- The lower middle section of a shoulder yoke on a back-support frame. It ties two curved wings to the metal blade that carries the yoke.
- Datum: the blade's 3 mm cross pin, on the midline; X sideways, Z up. The wearer's side lies about 9 mm ahead of it.
- Blade: 10 mm wide across the body, from 9 mm above the pin to 47 mm below, 5 mm deep at the top and thicker below. It slides in from beneath and is glued.
- Wings: they begin 42 mm either side of the midline. Beyond that their backs lie 3.5 mm over the wearer's side. Pegs of 7.5 mm, 8 mm high over the same side, point straight back at X = ±56, Z = ±11, each with an M3 insert.
- Load: 13 N m of forward bending through the blade.
- A smooth face toward clothing.
- Five a year.

Five double-curved pieces a year do not pay for a mould, so the base is sintered in PA12.

**Blade.** A lug 18 mm wide holds a 10.3 mm pocket, which leaves about 3.9 mm of wall each side and room for glue. The pocket closes behind the blade over 35 mm. There 13 N m presses with at most 6 x 13,000 / (10 x 35²) = 6.4 MPa, which nylon bears easily. A 3.4 mm hole takes the pin.

**Wings.** The skin is 6.5 mm thick in the middle and thins to 3 mm where it laps over the wings, out to 72 mm from the midline. Four bosses, 13 mm across, go over the pegs. Their 8.3 mm bores leave 0.4 mm all round for printing error and glue, and 4.5 mm of nylon remains under each screw head.

Two ribs, 7 mm wide, run across between the bosses and stiffen the skin.

The part in CadQuery (millimetres):

```python
"""Yoke base, drawn tilted as it is printed: the brief's pin lies at X = 0, Y = 16.0, Z = -101.8, and the brief's Z leans 42 degrees from
this Z toward +Y. The tables below are upright, with the pin at y = 140, z = 1245."""

from math import asin, atan2, copysign, cos, degrees, hypot, radians, sin
import cadquery as cq

BAR_Y = 165
M3_FREE = 3.4
LINK_W = 10
YOKE_STATIONS = (0, 110, 205)  # x of the three columns below
YOKE_ROWS = (  # (y, z) of the face that lies on the wearer, from the tongue up and over the shoulder
    ((129, 1175), (123, 1175), (109, 1175)),
    ((131, 1235), (127, 1234), (121, 1226)),
    ((126, 1296), (123, 1293), (121, 1278)),
    ((106, 1355), (102, 1350), (102, 1326)),
    ((66, 1401), (60, 1391), (62, 1364)),
    ((6, 1424), (-2, 1406), (4, 1381)),
    ((-66, 1387), (-68, 1365), (-61, 1354)),
)
YOKE_T, RIB_HEIGHT, BACK_RIB_W = 4, 7, 7
TAPER_FROM, TIP_SHARE, RIB_TIP_SHARE = 0.58, 0.55, 0.26  # toward a horn's tip, its wall and its ribs thin to these shares
YOKE_EDGE = ((0, 1191), (9, 1191, 3), (12, 1187, 4), (29, 1190, 22), (51, 1227, 26), (137, 1205, 44), (204, 1338, 260), (204, 1450))  # half outline, x and z
HORN_X = 210  # half width of the yoke's sweep
YOKE_WINDOW = ((63, 1265, 8), (102, 1329, 9))
BACK_RIBS = ((56, 1256), (56, 1234))  # half length and z
LAP_FROM, LAP_T, LAP_SUNK = 42, 2.5, 0.5
LAP_EDGE = ((72, 1177), (72, 1265), (58, 1273))  # half outline, x and z; it leaves the window's corner square
LAP_SCREWS = BACK_RIBS  # x and z
LAP_PEG = (7.5, 8)
LAP_BOSS = (13, 12.5)
LAP_PLAY = 0.8
YOKE_BUILD_TILT = -42
KEEL, KEEL_W = ((132, 1193), (144, 1197, 3), (144, 1215, 2), (151, 1219, 3), (145, 1259, 5), (133, 1263)), 18  # y and z of the lug behind the tongue
TANG = ((146, 1219), (142, 1254), (137, 1254), (137, 1198))  # y and z of the bracket's blade, bonded and pinned in the lug
TANG_ROOT, TANG_PLAY, TANG_PIN = 4, 0.15, (140, 1245)


class Wrap(tuple):
    """A circle (x, y, r) that an outline wraps round; r is negative where the outline is hollow."""


def polar(r, angle, about=(0, 0)):
    return about[0] + r * cos(radians(angle)), about[1] + r * sin(radians(angle))


def bearing(a, b):
    return degrees(atan2(b[1] - a[1], b[0] - a[0]))


def apart(a, b):
    return hypot(b[0] - a[0], b[1] - a[1])


def outline(plane, *nodes):
    """A closed course that runs counter-clockwise. A node is a corner (x, y), a rounded corner (x, y, r) or a Wrap."""
    circles = [n if isinstance(n, Wrap) else Wrap((n[0], n[1], 0)) for n in nodes]
    pairs = zip(circles, circles[1:] + circles[:1])
    headings = [bearing(a, b) + degrees(asin((a[2] - b[2]) / apart(a, b))) for a, b in pairs]
    for k, n in enumerate(nodes):
        if len(n) == 3 and not isinstance(n, Wrap):
            turn = (headings[k] - headings[k - 1] + 180) % 360 - 180
            r = copysign(n[2], turn)
            circles[k] = Wrap((*polar(r / cos(radians(turn / 2)), headings[k - 1] + turn / 2 + 90, n), r))

    course = cq.Workplane(plane).moveTo(*polar(circles[0][2], headings[-1] - 90, circles[0]))
    for k, heading in enumerate(headings):
        a, b = circles[k], circles[(k + 1) % len(circles)]
        start, end = polar(a[2], heading - 90, a), polar(b[2], heading - 90, b)
        if a[2]:
            turn = copysign((copysign(1, a[2]) * (heading - headings[k - 1])) % 360, a[2])
            course = course.threePointArc(polar(a[2], headings[k - 1] + turn / 2 - 90, a), start)
        if apart(start, end) > 1e-6:
            course = course.lineTo(*end)
    return course.close()


def both_sides(half):
    """A half outline on +X, and its mirror image, in counter-clockwise order."""
    return [*half, *((-n[0], *n[1:]) for n in half[::-1] if n[0])]


def yoke_profile(x):
    """The wearer's side of the yoke, cut at x."""
    squares = [s * s for s in YOKE_STATIONS]
    weights = [1.0, 1.0, 1.0]
    for i, j in ((i, j) for i in range(3) for j in range(3) if i != j):
        weights[i] *= (x * x - squares[j]) / (squares[i] - squares[j])
    points = [cq.Vector(x, *(sum(w * p[axis] for w, p in zip(weights, row)) for axis in (0, 1))) for row in YOKE_ROWS]
    return cq.Edge.makeSpline(points)


def on_yoke(x, along):
    """A plane on the wearer's side of the yoke: X across it, Z out of its back."""
    profile = yoke_profile(x)
    across = yoke_profile(x + 0.5).positionAt(along) - yoke_profile(x - 0.5).positionAt(along)
    return cq.Plane(profile.positionAt(along), across, profile.tangentAt(along).cross(across))


def yoke_at(x, z):
    """The same plane, on the yoke's back at a height."""
    profile, low, high = yoke_profile(x), 0, 0.7
    for _ in range(20):
        middle = (low + high) / 2
        low, high = (middle, high) if profile.positionAt(middle).z < z else (low, middle)
    return on_yoke(x, low)


def yoke_layer(inner, outer, share=TIP_SHARE):
    """The yoke's whole sweep, between two heights over its wearer's side; a share of them is left at the horns' tips."""
    sections = []
    tapers = [1 - (1 - share) * sin(radians(90 * max(n / 14 - TAPER_FROM, 0) / (1 - TAPER_FROM))) ** 2 for n in range(15)]
    for k in range(-6, 7):
        planes = [on_yoke(HORN_X * k / 6, n / 14) for n in range(15)]
        outward = [cq.Vector(0, p.zDir.y, p.zDir.z) * (taper / (1 - p.zDir.x**2)) for p, taper in zip(planes, tapers)]
        a, b = (
            cq.Edge.makeSpline([p.origin + o * t for p, o in zip(planes, outward)], parameters=list(range(15)))
            for t in (inner, outer)
        )
        top = cq.Edge.makeLine(a.endPoint(), b.endPoint())
        bottom = cq.Edge.makeLine(b.startPoint(), a.startPoint())
        sections.append(cq.Wire.assembleEdges([a, top, b, bottom]))
    return cq.Workplane(obj=cq.Solid.makeLoft(sections))


# the yoke's shell round the base
lap = outline("XZ", *both_sides(LAP_EDGE)).extrude(-BAR_Y)
base = (
    yoke_layer(YOKE_T - 1.5, YOKE_T + LAP_T)
    .intersect(lap)
    .union(yoke_layer(0, YOKE_T))
    .intersect(outline("XZ", *both_sides(YOKE_EDGE)[1:]).extrude(-BAR_Y))
    .cut(outline("XZ", *both_sides(YOKE_WINDOW)).extrude(-BAR_Y))
)

# ribs across the back
raised = yoke_layer(YOKE_T - 1, YOKE_T + RIB_HEIGHT, RIB_TIP_SHARE)
for x, z in BACK_RIBS:
    rib = cq.Workplane(yoke_at(0, z)).workplane(offset=-RIB_HEIGHT).rect(2 * x, BACK_RIB_W).extrude(4 * RIB_HEIGHT)
    base = base.union(rib.intersect(raised))

# the lug, with its socket and pin hole
mouth = [(TANG[3][0], LAP_EDGE[0][1]), (BAR_Y, LAP_EDGE[0][1]), polar(KEEL_W, -30, TANG[0])]
socket = outline(
    "YZ",
    (TANG[0][0] + TANG_PLAY, TANG[0][1] + TANG_PLAY, TANG_ROOT),
    *(Wrap((*at, TANG_PLAY)) for at in (*TANG[1:3], *mouth)),
).extrude(LINK_W / 2 + TANG_PLAY, both=True)
pin = cq.Workplane("YZ").moveTo(*TANG_PIN).circle(M3_FREE / 2).extrude(KEEL_W / 2, both=True)
base = base.union(outline("YZ", *KEEL).extrude(KEEL_W / 2, both=True)).cut(socket).cut(pin)

# the middle sections reach out over the wings' backs
middle = (
    yoke_layer(YOKE_T - LAP_SUNK, 5 * YOKE_T)
    .intersect(lap)
    .union(
        cq.Workplane("XY")
        .box(2 * LAP_FROM, 2 * BAR_Y, LAP_EDGE[-1][1] - LAP_EDGE[0][1], centered=(True, False, False))
        .translate((0, 0, LAP_EDGE[0][1]))
    )
)
base = base.intersect(middle)

# screw bosses, each with a socket for the wing's peg
for side in (1, -1):
    for x, z in LAP_SCREWS:
        seat = cq.Workplane("ZX", origin=yoke_at(side * x, z).origin.toTuple())
        boss = seat.workplane(offset=YOKE_T + 1).circle(LAP_BOSS[0] / 2).extrude(LAP_BOSS[1] - YOKE_T - 1)
        peg = seat.circle((LAP_PEG[0] + LAP_PLAY) / 2).extrude(LAP_PEG[1])
        screw = seat.circle(M3_FREE / 2).extrude(LAP_BOSS[1])
        base = base.union(boss).cut(peg).cut(screw)

# the sections are drawn along the wing's chord, as they are printed
YOKE_BUILD = cq.Location(cq.Vector(0, 60, 1310), cq.Vector(1, 0, 0), -YOKE_BUILD_TILT)

result = cq.Workplane(obj=base.val().moved(YOKE_BUILD.inverse))
```
